- Inside a water-filled toy bottle, this covers moving parts, glows from lamps below and keeps the parts in place.
- Datum: bottle axis and the tray rim it rests on; x right, y rear, z up, mm.
- Flask: bore 73.6; its ribs end at z 1.25, from radius 35.5 outward.
- Tray: 2.35 holes at (±25, 10).
- Two plates hinge in open saddles with 1.7 slots, tops at z -6.5, at x ±8.6 and ±15.4, y -27. They must stop at 15 degrees up, with the top face at z -0.8, 21.75 from the hinge. Their 9.1 caps then reach z 0.85 around (±12, -13.4).
- Hatch: 28 wide, y 1.6 to 25.5, tail 11.4 wide to y 31.5; 1.2 pins from x ±14 to ±16.2, at y 25.5, z 0.6. Posts of the tray carry the pins from below and end at z -0.05.
- Threads and light pass just ahead of the hatch.
- Forces: about 10 mN. No air may stay below.
- 200,000 a year.

Forces are tiny, so a 1.2 mm disc of translucent ABS is enough, and the work lies in its openings. It is 73.2 mm across, 0.2 mm clear of the flask, and two pegs locate it.

Four fingers reach 6.5 mm down and bridge the saddle slots, which traps the hinge pins without screws. Two pips, 1.5 mm across, stop the plates at 15 degrees; a broad face would cling to them by a film of water. The caps rise into the floor's own thickness, so each gets a 12.4 mm hole, which also lets air out. Seven slots of 10 x 3 mm near the rim do the same.

The window runs on 6.5 mm ahead of the hatch for threads and light. Raised hoods close over the hatch's pins.

It is injection moulded, parted at the underside. The gate sits on a flat cut 0.5 mm into the rim, so its stub can't scratch the flask's sealing bore.

The part in CadQuery (millimetres):

```python
"""False floor. Here z counts from the table under the toy: the tray's rim, zero in the brief, lies at DECK_Z, 27.6."""

import math
import cadquery as cq

RIB_DRAFT = 0.6
WET_WALL = 1.5  # flask and tray
RIB = 1.2
PLAY = 0.2
SIDES = (-1, 1)
TRAY_Z = 17
WET_Z = TRAY_Z + WET_WALL
DECK_Z, DECK_T, DECK_R = 27.6, 1.2, 36.6
DECK_FLAT = 0.5  # a flat on the rim keeps the gate's vestige off the flask's sealing bore
PEG_D = 2
DECK_PEG_AT = [(s * 25, 10) for s in SIDES]
WINDOW_Y = -4.9  # the floor is open from here to the hatch, for the threads and the light
EYELET_D, EYELET_Y = 12.4, -13.4  # it is open over each plate's cap too, so that no air stays there
BLEED_R, BLEED, BLEED_ANGLES = 30, (10, 3), (-90, -40, -5, 35, 145, 185, 220)  # slots that let air out and rinsing water through
HATCH_W = 28
HATCH_Y = 25.5
HATCH_OPEN = 75
HATCH_PIN_L = 2.2
LEG_PLAY = 0.15
TABLET_T = 4
LEG_Y = (TABLET_T + LEG_PLAY - DECK_T / 2 * math.sin(math.radians(HATCH_OPEN))) / (1 - math.cos(math.radians(HATCH_OPEN)))  # the hatch's tail reaches this far behind its hinge, plus RIB
TAIL_W = 11.4
TAIL_L = LEG_Y + RIB
PLATE_X, PIVOT_Y, SWING = 12, -27, 15
STOP_ARM = 21
PLATE_W = 5
PLATE_T = 1.5
SADDLE_T = 1.4
CUP_DROP = 1.4
PIP_D, PIP_H = 1.5, 0.3  # the stops are pips, to which no film of water clings; 0.3 is the height of the lower ones, under the plates
PIVOT_Z = WET_Z + CUP_DROP + PIP_H


def sin(a):
    return math.sin(math.radians(a))


def cos(a):
    return math.cos(math.radians(a))


def tan(a):
    return math.tan(math.radians(a))


def peg(d, root, tip, at=(0, 0), draft=RIB_DRAFT):
    """A round post or core pin, d across at the height of its root, with draft toward its tip."""
    height = abs(tip - root)
    return cq.Solid.makeCone(
        d / 2, d / 2 - height * tan(draft), height, cq.Vector(*at, root), cq.Vector(0, 0, math.copysign(1, tip - root))
    )


def pad(w, l, root, tip, at=(0, 0), r=0, draft=RIB_DRAFT):
    """A rib, block or pocket, w by l at the height of its root, with draft toward its tip."""

    def outline(less):
        sketch = cq.Sketch().rect(w - 2 * less, l - 2 * less)
        return sketch.vertices().fillet(r - less) if r else sketch

    top = outline(abs(tip - root) * tan(draft)).moved(cq.Location(cq.Vector(0, 0, tip - root)))
    return cq.Workplane("XY", origin=(*at, root)).placeSketch(outline(0), top).loft(ruled=True)


SADDLE_AT = [(s * PLATE_X + t * (PLATE_W + SADDLE_T + 2 * PLAY) / 2, PIVOT_Y) for s in SIDES for t in SIDES]
SADDLE_Z = PIVOT_Z + PLATE_T / 2 + 0.15
KNUCKLE_AT = [(s * (HATCH_W + HATCH_PIN_L + 2 * PLAY) / 2, HATCH_Y) for s in SIDES]


def pin_room(x, y):
    return pad(HATCH_PIN_L + 0.2, DECK_T + PLAY + 0.05, DECK_Z, DECK_Z + DECK_T + 0.15, (x - math.copysign(0.1, x), y))


back, half_w, tail_x = HATCH_Y + DECK_T / 2 + 2 * PLAY, HATCH_W / 2 + PLAY, TAIL_W / 2 + PLAY
stop_z = PIVOT_Z + (STOP_ARM + PIP_D / 2) * tan(SWING) + PLATE_T / 2 / cos(SWING)


def plan():
    return cq.Workplane("XY", origin=(0, 0, DECK_Z))


half = [(half_w, WINDOW_Y), (half_w, back), (tail_x, back), (tail_x, HATCH_Y + TAIL_L + 2 * PLAY)]
window = (
    plan()
    .polyline(half + [(-x, y) for x, y in half[::-1]])
    .close()
    .extrude(DECK_T)
    .edges("|Z")
    .edges("<Y")
    .fillet(1)
)
eyelets = plan().pushPoints([(s * PLATE_X, EYELET_Y) for s in SIDES]).circle(EYELET_D / 2).extrude(DECK_T)
flat = plan().center(0, -DECK_R).rect(DECK_R, 2 * DECK_FLAT).extrude(DECK_T)

floor = plan().circle(DECK_R).extrude(DECK_T).cut(window).cut(eyelets)
for a in BLEED_ANGLES:
    floor = floor.cut(plan().center(BLEED_R * cos(a), BLEED_R * sin(a)).slot2D(*BLEED, angle=a + 90).extrude(DECK_T))
floor = floor.cut(flat)

for s, (x, y) in zip(SIDES, KNUCKLE_AT):  # a raised bar each side of the tail, which ends in a hood over the hatch's pin
    hood = pad(HATCH_PIN_L + RIB, DECK_T + 2 * RIB, DECK_Z + DECK_T, DECK_Z + DECK_T + RIB, (x + s * (RIB / 2 + 0.1), y), 0.6, 10)
    bar = pad(abs(x) - tail_x, RIB + PLAY, DECK_Z + DECK_T, DECK_Z + DECK_T + RIB, ((x + s * tail_x) / 2 + s * PLAY, back + RIB / 2 + PLAY), draft=10)
    floor = floor.union(hood).union(bar).cut(pin_room(x, y))

for at in SADDLE_AT:  # fingers that close the saddles
    floor = floor.union(pad(SADDLE_T, PLATE_T + 0.8, DECK_Z, SADDLE_Z, at))
for s in SIDES:  # upper stops of the plates
    floor = floor.union(cq.Workplane(obj=peg(PIP_D, DECK_Z, stop_z, (s * PLATE_X, PIVOT_Y + STOP_ARM))))
for at in DECK_PEG_AT:
    floor = floor.union(cq.Workplane(obj=peg(PEG_D, DECK_Z, DECK_Z - 2.8, at, 1)))

result = floor
```
